- Task: swing a camera ball 90 degrees each way about an upright axis, inside a clear dome.
- Datum: the ball's centre, which is also the dome's. The dome's inside radius is 38 mm.
- The ball has a flat underside of 30 mm radius, 18 mm below datum, with a 17 mm spigot.
- Pinion: module 0.8, 40 teeth, 44 mm behind the axis, from 18.5 to 21.5 mm below datum.
- A fixed arm 26 mm wide runs rearward from the axis. Its upper face is 22.5 mm below datum.
- The swing must end just past 90 degrees on a hard stop against this arm, which also gives the axis its zero.
- Torque 0.16 N m, peak 0.25.
- Quantity: 60 a year.

The centres give 2 x 44 / 0.8 - 40 = 70 teeth. The tips then reach 28.8 mm, and at the gear's lower edge they are 35.9 mm from the dome's centre, 2.1 mm clear of the dome. A larger gear would soon touch it.

The load is small, 0.25 / 0.028 = 9 N at the teeth, so the gear is a plain disc of brass C360, turned and hobbed on its 17 mm bore, which centres it on the spigot. It is 3.5 mm thick. That covers the pinion's face and leaves 1 mm above the arm.

Two M3 screws hold it to the ball, and their heads are the stops. They sit at 22 mm radius, 41 degrees either side of the front. A 5.5 mm head meets the arm's side when its centre is 13 + 2.75 mm off the arm's middle, which happens after 93 degrees.

CAD program (CadQuery, mm):

```python
"""Pan gear."""

import math
import cadquery as cq

SIDES = (1, -1)  # left, right
CLEARANCE = {2: 2.4, 2.5: 2.9, 3: 3.4, 4: 4.5, 5: 5.5, 6: 6.6}  # ISO 273 medium
FINE_MODULE = 0.8
FINE_BACKLASH = 0.08
PAN_TEETH = 70
BALL_TOP = 21.5
BALL_BOTTOM = -18
BALL_PILOT_D = 17
PAN_SCREW_R, PAN_SCREW_ANGLE = 22, 41  # their heads meet the lower fork arm at 93 degrees, where the pan axis finds its zero


def polar(radius, angle):
    return radius * math.cos(math.radians(angle)), radius * math.sin(math.radians(angle))


PAN_HOLES = [polar(PAN_SCREW_R, s * PAN_SCREW_ANGLE - 90) for s in SIDES]


def half_tooth(module, teeth, radius, backlash):
    """Half the angle that a 20 degree involute tooth takes at a radius, in degrees."""
    pitch_r = module * teeth / 2
    involute = lambda angle: math.tan(angle) - angle
    pressure = math.acos(pitch_r * math.cos(math.radians(20)) / radius)
    return math.degrees((math.pi * module / 2 - backlash) / 2 / pitch_r + involute(math.radians(20)) - involute(pressure))


def spur_teeth(z, module, teeth, backlash):
    """The outline of a spur gear, with a tooth on +y."""
    pitch_r = module * teeth / 2
    root, tip = pitch_r - 1.25 * module, pitch_r + module
    flank = lambda r, middle, way: polar(r, middle + way * half_tooth(module, teeth, r, backlash))
    sketch = cq.Workplane("XY", origin=(0, 0, z)).moveTo(*flank(root, 90, -1))
    for middle in (90 + 360 * k / teeth for k in range(teeth)):
        sketch = (
            sketch.threePointArc(flank((root + tip) / 2, middle, -1), flank(tip, middle, -1))
            .threePointArc(polar(tip, middle), flank(tip, middle, 1))
            .threePointArc(flank((root + tip) / 2, middle, 1), flank(root, middle, 1))
            .threePointArc(polar(root, middle + 180 / teeth), flank(root, middle + 360 / teeth, -1))
        )
    return sketch.close()


def make_pan_gear():
    return (
        spur_teeth(-BALL_TOP, FINE_MODULE, PAN_TEETH, FINE_BACKLASH)
        .extrude(BALL_TOP + BALL_BOTTOM)
        .faces(">Z")
        .workplane(origin=(0, 0, 0))
        .cskHole(BALL_PILOT_D, BALL_PILOT_D + 2 * 0.3, 90)
        .pushPoints(PAN_HOLES)
        .hole(CLEARANCE[3])
    )


result = make_pan_gear()
```
